Two hand valves hang side by side in the thin front of an oven's control housing, and their knobs must not twist them round or strain their pipes. Design the one part that supports both from inside; 1,000 a year.

The housing's face is 1 mm steel, 140 mm wide inside. The valves' axes are 80 mm apart, level, and centred in that width. From the front, each valve has a threaded neck of 16 mm with a panel nut outside, a collar 4 mm thick and 27 mm across flats, then a hexagonal body 36 mm across flats and 50 mm long. One flat of each body faces up. The collar is pulled against your part by the nut.

A hand forcing a knob at its stop, 100 N at 19 mm radius, gives 1.9 N·m. A switch limits the height to 55 mm above the axes. The surroundings are dry room air.

Clamping alone would leave friction under the panel nut to resist 1.9 N·m, so this part also blocks the valves' rotation. It is an angle of 2 mm steel DC01, laser cut, bent once, welded behind the face and coated with it.

The upright leg, 124 × 45 mm, triples the thickness under the nuts from 1 to 3 mm. Its two holes of 16.3 mm, 80 mm apart, pass the necks with 0.3 mm of play.

The other leg runs back over both bodies, 0.3 mm above their upper flats. With its neck on the bottom of its hole, a body lies 0.45 mm under the leg, and can turn 2.6° before the edge of its flat meets it, 9.6 mm off the axis. There it presses with 1.9 / 0.0096 = 198 N. This leg is 20 mm deep; behind the 2 mm sheet and the 4 mm collar that leaves 14 mm over each body. One flange serves both valves, and they still slide in from behind.

CAD program (FreeCAD, mm):

```python
"""Valve backing. The origin lies midway between the valves' axes, on the back of the housing's face; y is up, and z points to the front."""

import math

import FreeCAD as App
import Part
from FreeCAD import Vector

BACKING_T = 2
HOLE_PLAY = 0.15
VALVE_PITCH = 80
VALVE_HEX = 36
NOSE_D = 16
VALVE_BACKING_L, VALVE_BACKING_LEGS, VALVE_BACKING_GAP = 124, (45, 20), 0.3


def angle(leg_x, leg_y, t, r=None):
    """An L with its outer corner at the origin; inside radius r, or one thickness."""
    inner = r or t
    outer = inner + t
    c = math.sqrt(0.5)

    def bend(radius):
        return Vector(outer - radius * c, outer - radius * c, 0)

    p1 = Vector(leg_x, 0, 0)
    p2 = Vector(outer, 0, 0)
    p3 = Vector(0, outer, 0)
    p4 = Vector(0, leg_y, 0)
    p5 = Vector(t, leg_y, 0)
    p6 = Vector(t, outer, 0)
    p7 = Vector(outer, t, 0)
    p8 = Vector(leg_x, t, 0)
    edges = [
        Part.LineSegment(p1, p2).toShape(),
        Part.Arc(p2, bend(outer), p3).toShape(),
        Part.LineSegment(p3, p4).toShape(),
        Part.LineSegment(p4, p5).toShape(),
        Part.LineSegment(p5, p6).toShape(),
        Part.Arc(p6, bend(inner), p7).toShape(),
        Part.LineSegment(p7, p8).toShape(),
        Part.LineSegment(p8, p1).toShape(),
    ]
    return Part.Face(Part.Wire(edges))


# the section's x runs down, its y to the rear and its z to the right
place = App.Placement(
    Vector(-VALVE_BACKING_L / 2, VALVE_HEX / 2 + VALVE_BACKING_GAP + BACKING_T, 0),
    App.Rotation(Vector(0, -1, 0), Vector(0, 0, -1), Vector(1, 0, 0), "ZXY"),
)
section = angle(*VALVE_BACKING_LEGS, BACKING_T).transformed(place.toMatrix())
backing = section.extrude(Vector(VALVE_BACKING_L, 0, 0))

for x in (-VALVE_PITCH / 2, VALVE_PITCH / 2):
    backing = backing.cut(Part.makeCylinder(NOSE_D / 2 + HOLE_PLAY, BACKING_T, Vector(x, 0, -BACKING_T)))

result = backing
Part.show(result)
```
